Two of these per roof panel, 3,000 a year, hold down the long edges of an acrylic pane on its foam seal. Take the frame's upper face and the window's long edge as datums. The pane's edge lies 13 mm outside the window and its top is to be held 8 mm above the frame. The seal pushes up along a line 6.5 mm out. M4 studs stand 20 mm out, at ±145 and ±435 mm from the middle, each in a sleeve 8 mm across and 8 mm high, and take flange nuts 10 mm across. The frame's folded lip begins 36.75 mm out, and the strips of the short sides begin 519 mm from the middle. Nothing may shade the window, and the part must be electrically bonded through its nuts.

The seal pushes up 13.5 mm inboard of the studs, so a flat strip would rock on its sleeves and put the studs in bending. I fold the outer edge down into a heel that stands on the frame 10 mm beyond the studs and takes that leverage. The heel is 9.5 mm high outside: the 8 mm sleeve plus the 1.5 mm sheet. It also stiffens the strip over the 290 mm between studs.

The material is 1.5 mm DC01 steel, laser-cut, folded and powder coated. The serrated nuts cut the coat and make the bond.

At 30 mm wide, the toe ends level with the window's edge and the heel stays 6.75 mm from the frame's lip. The four holes are 5 mm, which gives play over the studs while the strip still bears on the sleeves. The length of 960 mm stops 39 mm short of the end strips, so nothing needs mitring, but the pane's corners stay unclamped. Exposed corners are rounded to 2 mm.

The model, in CadQuery:

```python
"""Long retainer, drawn upside down: upper face on z = 0, toe on y = 0 at the window's edge, frame at z = 9.5."""

import cadquery as cq

SHEET = 1.5  # thickness of the steel
CORNER_R = 2  # cut corners that hands meet
STUD_OFFSET = 20  # outside the window's edge
SIDE_STUDS, SIDE_PITCH = 4, 290
RETAINER_LONG = 960
RETAINER_W = 30
RETAINER_HOLE = 5
SPACER_H = 8
HEEL_H = SHEET + SPACER_H
BEND_R = 2 * SHEET  # outer face of the fold


length = RETAINER_LONG
studs = SIDE_STUDS
pitch = SIDE_PITCH

# the heel, folded to +z, stands on the frame and bears the seal's leverage
strip = (
    cq.Workplane("YZ")
    .lineTo(RETAINER_W - BEND_R, 0)
    .tangentArcPoint((RETAINER_W, BEND_R), relative=False)
    .lineTo(RETAINER_W, HEEL_H)
    .lineTo(RETAINER_W - SHEET, HEEL_H)
    .lineTo(RETAINER_W - SHEET, BEND_R)
    .tangentArcPoint((RETAINER_W - BEND_R, SHEET), relative=False)
    .lineTo(0, SHEET)
    .close()
    .extrude(length / 2, both=True)
    .edges("(|Z and <Y) or (|Y and >Z)")
    .fillet(CORNER_R)
)

holes = (
    cq.Workplane("XY")
    .center(0, STUD_OFFSET)
    .rarray(pitch, 1, studs, 1)
    .circle(RETAINER_HOLE / 2)
    .extrude(SHEET)
)

result = strip.cut(holes)
```
